Design the fixed tube that leads a robot's cables up through its turning base joint and keeps the joint's grease away from them. Heights are from the face on which the reducer's carrier sits on the base.

- Below the face, the cast-iron base has a seat 71.93 mm in diameter and 6 mm deep. Its top 1.2 mm is widened for a face O-ring. A 56 mm hole continues below.
- Above the face, the carrier and a fast-turning sleeve surround the tube, both with a 62 mm bore.
- A lip seal for a 60 mm shaft turns with the robot at up to 195°/s. Its lip runs 116 mm up, and it is pushed on from above.
- A plastic cable liner 55 mm in outside diameter passes through.
- The top may reach 128 mm.

Yearly need: 1,500.

The seal fixes the outside at 60 mm and the liner needs a little over 55 mm inside. A 55.2 mm bore leaves a 2.4 mm wall, and 1 mm of air to the turning sleeve.

At the foot, a collar of 72 mm by 6 mm presses into the seat with 0.07 mm of interference. The carrier's 62 mm bore is smaller than the collar, so the carrier traps it and the tube can't rise even if the press fit loosens.

The tube stands 126 mm above the face, 10 mm past the seal lip. Its top narrows by 1.5 mm in radius over 4.5 mm, which opens the lip gently during assembly.

C45 is turned from thick tube and ground outside for the seal. The rubbing speed is 3.4 rad/s × 0.03 m = 0.1 m/s, slow enough to leave the track unhardened.

The model, in build123d:

```python
"""J1 pipe: the cable tube of the base joint. z = 0 is the collar's underside, 6 mm below the face on which the carrier sits; the seal's end is up."""

import math
from collections import namedtuple
from itertools import accumulate
from build123d import *

Z = Vector(0, 0, 1)
FLATS, BORES, HOLES = ("face", "pocket", "notch"), ("bore", "seat", "spigot"), ("hole", "tap", "tap through", "ream", "sink")
Turned = namedtuple("Turned", "outside inside noses", defaults=[(), (0, 0)])
Liner = namedtuple("Liner", "d wall long")


def on_y(y, points):
    return [Vector(x, y, z) for x, z in points]


def polar(radius, angle, centre=(0, 0)):
    return centre[0] + radius * math.cos(math.radians(angle)), centre[1] + radius * math.sin(math.radians(angle))


def box(u0, u1, v0, v1):
    return [(u0, v0), (u1, v0), (u1, v1), (u0, v1)]


def tip(teeth):
    return teeth.module * (teeth.count + 2 + 2 * teeth.shift)


LEAD_IN = 0.5
SEAL_LEAD = 4.5
PORT = 9.728
GLAND = 32
PITCH = {3: 0.5, 4: 0.7, 5: 0.8, 6: 1, 8: 1.25, 10: 1.5, 12: 1.75, 16: 2, PORT: 0.907, GLAND: 1.5}
TAP_DRILL = {3: 2.5, 4: 3.3, 5: 4.2, 6: 5, 8: 6.8, 10: 8.5, 12: 10.2, 16: 14, PORT: 8.8, GLAND: 30.5}
J1_LINER = Liner(55, 2, 156)
LINER_PLAY = 0.2
KEY_PROUD = {8: 3, 6: 2.5, 4: 1.5}  # DIN 6885; the hub's keyway is 0.3 deeper
J1_PIPE = Turned([(72, 6), (60, 126)], [(J1_LINER.d + LINER_PLAY, 132)], (0, 1.5))


def at(point, axis, toward=None):
    """The place whose z lies along axis, and whose x points toward the given way."""
    return Plane(Vector(point), x_dir=toward, z_dir=axis).location


def outline(spots, radius=0):
    face = Face(Wire.make_polygon(spots))
    return face.fillet_2d(radius, face.vertices()) if radius else face


def prism(spots, way, radius=0):
    return Solid.extrude(outline(spots, radius), way)


def spun(profile):
    """A body of revolution about z from (radius, z) corners."""
    return Solid.revolve(outline(on_y(0, profile)), 360, Axis.Z)


def drill_point(r, deep):
    """140 degrees, with its chisel edge."""
    return [(r, -deep), (0.1, -deep - 0.36 * r), (0, -deep - 0.36 * r)]


def cutter(cut):
    """What a round feature takes away, with its mouth at z = 0."""
    r, deep = cut.d / 2, cut.depth
    if cut.kind == "tap":
        core, drilled = TAP_DRILL[cut.d] / 2, deep + 3 * PITCH[cut.d]
        return spun([(0, 0), (r, 0), (r, -deep), (core, -deep), *drill_point(core, drilled)])
    if cut.kind == "ream":
        return spun([(0, 0), (r, 0), *drill_point(r, deep + 1)])
    if cut.kind == "seat":
        return spun([(0, 0), (r + LEAD_IN, 0), (r, -LEAD_IN), (r, -deep), (0, -deep)])
    if cut.kind == "sink":
        return spun([(0, 0), (r, 0), (1, 1 - deep), (0, 1 - deep)])
    return spun(box(cut.inner / 2 if cut.kind == "spigot" else 0, r, -deep, 0))


def machine(cuts):
    """Takes the listed faces, pockets, bores and holes from the part that is being built."""
    flats = [prism(cut.spots, cut.out * -cut.depth, cut.inner) for cut in cuts if cut.kind in FLATS]
    bores, holes = ([cutter(cut).moved(at(spot, cut.out)) for cut in cuts if cut.kind in kinds for spot in cut.spots] for kinds in (BORES, HOLES))
    for tools in filter(None, (flats, bores, holes)):
        add(tools, mode=Mode.SUBTRACT)


def stepped(steps, sign, square_at=0, noses=(0, 0)):
    """(radius, z) corners of a row of diameters, with a lead-in at each free end but for the diameter square_at."""
    ends = [0, *accumulate(length for _, length in steps)]
    corners = [(d / 2, z) for (d, _), z0, z1 in zip(steps, ends, ends[1:]) for z in (z0, z1)]
    (r0, z0), (r1, z1) = corners[0], corners[-1]
    (off0, long0), (off1, long1) = ((nose, SEAL_LEAD) if nose else (LEAD_IN, LEAD_IN) for nose in noses)
    first = [(r0 - sign * off0, z0), (r0, z0 + long0)] if 2 * r0 not in (0, square_at) else [(r0, z0)]
    last = [(r1, z1 - long1), (r1 - sign * off1, z1)] if 2 * r1 not in (0, square_at) else [(r1, z1)]
    return first + corners[1:-1] + last


def length_of(shape):
    return sum(length for _, length in shape.outside)


def root_of(teeth):
    return tip(teeth) - 4.5 * teeth.module


def tooth_outline(teeth):
    """20 degree involute, with a tooth centred on +x."""
    pitch_r, alpha = teeth.module * teeth.count / 2, math.radians(20)
    base, top, root = pitch_r * math.cos(alpha), tip(teeth) / 2, root_of(teeth) / 2
    half = (math.pi / 2 + 2 * teeth.shift * math.tan(alpha) - teeth.backlash / teeth.module) / teeth.count + math.tan(alpha) - alpha
    low = max(root, base)
    radii = [low + (top - low) * share for share in (0, 0.15, 0.4, 0.7, 1)]
    flank = [(r, math.degrees(half - math.tan(math.acos(base / r)) + math.acos(base / r))) for r in radii]
    edges, step = [], 360 / teeth.count
    for k in range(teeth.count):
        rise, fall = ([Vector(*polar(r, k * step + side * a)) for r, a in flank] for side in (-1, 1))
        feet = [Vector(*polar(root, k * step + a)) for a in (-flank[0][1], flank[0][1], step - flank[0][1])]
        edges += [Edge.make_line(feet[0], rise[0])] if root < base else []
        edges += [Edge.make_spline(rise), Edge.make_line(rise[-1], fall[-1]), Edge.make_spline(fall[::-1])]
        edges += [Edge.make_line(fall[0], feet[1])] if root < base else []
        edges += [Edge.make_line(feet[1], feet[2])]
    return Wire(edges)


def keyway_top(motor):
    return motor.shaft / 2 + KEY_PROUD[motor.key] + 0.3


shape = J1_PIPE
teeth = None
cuts = ()
keyed_to = None
keyway_end = 0

bore, rim = stepped(shape.inside or [(0, length_of(shape))], -1), root_of(teeth) - 0.1 if teeth else 0
outside = [(rim if teeth and d == tip(teeth) else d, length) for d, length in shape.outside]
with BuildPart() as piece:
    with BuildSketch(Plane.XZ):
        Polygon(*dict.fromkeys((round(r, 6), z) for r, z in stepped(outside, 1, rim, shape.noses) + bore[::-1]), align=None)
    revolve(axis=Axis.Z)
    machine(cuts)
    if keyed_to:
        with BuildSketch(Plane.XY.offset(keyway_end)):
            Rectangle(keyway_top(keyed_to), keyed_to.key, align=(Align.MIN, Align.CENTER))
        extrude(amount=length_of(shape), mode=Mode.SUBTRACT)
    if teeth:
        extrude(Pos(0, 0, teeth.start) * Face(tooth_outline(teeth), [Wire.make_circle(rim / 2)]), amount=teeth.width, dir=Z)

result = piece.part
```
